A flap that closes the coin-return opening of a vending machine; customers push it in with their fingers.

- Datum: the opening's middle on the door's outer face; y inward, z up. The door's inner face is at y = 1.5 mm.
- Opening: 68 wide, 56 high.
- Coin cup behind it: 73 wide inside, floor at z = −28, rear wall at y = 53.5, side walls 1.2 thick.
- Each side wall has a notch 5.6 high, centred at z = 33 and reaching back to y = 7. The door closes its front. The flap hangs and turns in these notches.
- It must fall back by itself to within 5 mm of shut, and open far enough for fingers.
- Load: a push of 50 N in its middle while its edge rests on the rear wall.
- Indoors, handled by the public. 200 a year.

At 200 a year a mould isn't worth its cost for so small a piece, and a folded one would need separate pins. Printed in PA12, flap and pins are one part.

The plate is 72 × 60.5 × 2.5 mm. That covers the opening by 2 mm at each side, leaves 0.5 mm to each wall of the cup and 0.5 mm above its floor, or 0.2 mm with the pins at the bottom of their notches. The pins are 5 mm thick for the 5.6 mm notches and stand out 4 mm, through the gap and the wall.

It opens 54.5° before its edge meets the rear wall. A 50 N push there bends it with 50 × 60.5 / 4 = 756 N mm, or 10 MPa over 72 × 2.5 mm, which PA12 bears easily.

The plate lies in front of the pins' axis, so it comes to rest with its lower edge about 2.5 mm in. That is within the 5 mm allowed.

The model, in build123d:

```python
"""Change flap, shut, from the middle of its pins' axis, which lies at y = 4.2, z = 33 from the brief's datum."""

from build123d import *

X = Vector(1, 0, 0)
Z = Vector(0, 0, 1)


def at(point, way=Z, across=None):
    """A place at point, whose z axis points along way."""
    return Location(Plane(origin=point, z_dir=way, x_dir=across))


def raised(seats, by):
    return [s * Pos(0, 0, by) for s in seats]


FLAP_L = 60.5
FLAP_W = 72


def slab(x0, x1, y0, y1, z0, z1, mode=Mode.ADD):
    with Locations(((x0 + x1) / 2, (y0 + y1) / 2, (z0 + z1) / 2)):
        Box(abs(x1 - x0), abs(y1 - y0), abs(z1 - z0), mode=mode)


def rods(seats, d, z0, z1, mode=Mode.ADD):
    with Locations(*raised(seats, (z0 + z1) / 2)):
        Cylinder(d / 2, abs(z1 - z0), mode=mode)


def rod(d, z0, z1, seat=Location(), mode=Mode.ADD):
    rods([seat], d, z0, z1, mode)


with BuildPart() as p:
    slab(-FLAP_W / 2, FLAP_W / 2, -2.5, 0, -FLAP_L, 0)
    rod(5, -FLAP_W / 2 - 4, FLAP_W / 2 + 4, at((0, 0, 0), X))

result = p.part
```
